- Covers the service window in the side of a robot's square gripper housing.
- Datum: a cross axis near the housing's front; positions run forward along the side's middle line.
- The window is 33 mm wide and reaches from -52 to 16.5.
- The side's flat is 64.4 mm wide and ends at 22 in front and -159 behind.
- Four M3 threads, 6 mm deep, lie at -139 and 7, each at ±27.5 mm.
- Nothing may stand proud that could catch on the objects being handled.
- IP65 with soft sealant; it must lift off for repairs.
- Only knocks load it. Keep it light.
- 100 a year.

A flat plate on a flat side seals best, so the cover is laser-cut from 3 mm 6061 sheet and worked only on its outer face.

It is as wide as the flat, 64.4 mm, and runs from -146 to 22 mm to take in all four threads. That leaves at least 15 mm of land for the sealant along the window's sides and 5.5 mm in front.

The M3 screws are countersunk. Their heads need 1.7 mm, so they lie flush and still hold on 1.4 mm of metal. Round bosses of 8.5 mm keep the full thickness under them.

The plate itself stands 3 mm off the side, and square front and rear edges could catch on objects. Both have a 2.5 mm chamfer outside, which leaves a foot of only 0.5 mm for objects to slide over; the sealant that squeezes out there is wiped into a ramp up to it. At the rear the plate runs on to -146, as the countersinks end at -142.4 and the chamfer of a plate 2 mm shorter would cut into them. The panels stop 5 mm short of both ends, so that a flat rim of 2.5 mm remains beside each chamfer to take knocks.

Between the bosses, panels are milled 1.5 mm deep for weight. A cross and two diamonds of ribs, 2.6 to 3.4 mm wide, remain and stiffen the thin fields against knocks.

CAD program (CadQuery, mm):

```python
"""Box cover. x runs forward from the cross axis, z outward from the housing's side."""

from math import atan2, cos, pi, sin
import cadquery as cq

CLEARANCE = {3: 3.4}
SUNK_HEAD = {3: 6.72}
BOX_W = 66
BOX_RIBS, BOX_DIAMOND, BOX_COVER_T, BOX_FRAME = (-141, 17), 46, 3.04, 3
BOX_RIM, BOX_CHAMFER = 5, 2.5  # at the front and rear edges, which objects slide over
BOX_COVER_SCREWS = [(z, y) for z in (-139, 7) for y in (-27.5, 27.5)]
POCKET_DEPTH = 1.5


def strip(points, width):
    """The corners of a rib of this width along a line of points."""
    ways = [atan2(b[1] - a[1], b[0] - a[0]) for a, b in zip(points, points[1:])]
    mitres = [((a + b) / 2 + pi / 2, width / 2 / cos((b - a) / 2)) for a, b in zip([ways[0], *ways], [*ways, ways[-1]])]
    left, right = ([(x + s * r * cos(a), y + s * r * sin(a)) for (x, y), (a, r) in zip(points, mitres)] for s in (1, -1))
    return right + left[::-1]


def diamond_panels(origin, length, height, centres, rib, radius, bosses, boss_d, depth):
    """Pockets between a cross of ribs and two diamonds, their corners rounded for the cutter."""
    half = height / 2 + rib / 4
    floor = cq.Workplane("XY", origin=origin).workplane(offset=-depth)
    fields = (
        floor.rect(length, height).extrude(depth, combine=False)
        .cut(floor.rect(2 * length, rib * 1.3).extrude(depth, combine=False))
        .cut(floor.rect(rib, 2 * height).extrude(depth, combine=False))
    )
    for s in (-1, 1):
        for t in (-1, 1):
            points = [(s * centres - half - rib, -t * rib), (s * centres, t * half), (s * centres + half + rib, -t * rib)]
            fields = fields.cut(floor.polyline(strip(points, rib)).close().extrude(depth, combine=False))
    fields = fields.cut(floor.pushPoints(bosses).circle(boss_d / 2).extrude(depth, combine=False))
    return (
        fields.faces(">Z").wires().toPending()
        .offset2D(-radius)
        .offset2D(radius)
        .extrude(-depth, combine=False)
    )


middle, length, half = sum(BOX_RIBS) / 2, BOX_RIBS[1] - BOX_RIBS[0], BOX_W / 2 - 0.8
bosses = [(z - middle, y) for z, y in BOX_COVER_SCREWS]
pockets = diamond_panels(
    (middle, 0, BOX_COVER_T), length, BOX_W - 2 * BOX_FRAME, BOX_DIAMOND - 2, 2.6, 1.25, bosses, 8.5, POCKET_DEPTH
)

cover = (
    cq.Workplane("XY", origin=(middle, 0, 0))
    .box(length + 2 * BOX_RIM, 2 * half, BOX_COVER_T, centered=(True, True, False))
    .edges("|Y and >Z")
    .chamfer(BOX_CHAMFER)
    .cut(pockets)
    .faces(">Z")
    .workplane(origin=(0, 0, 0))
    .pushPoints(BOX_COVER_SCREWS)
    .cskHole(CLEARANCE[3], SUNK_HEAD[3], 90)
)

result = cover
```
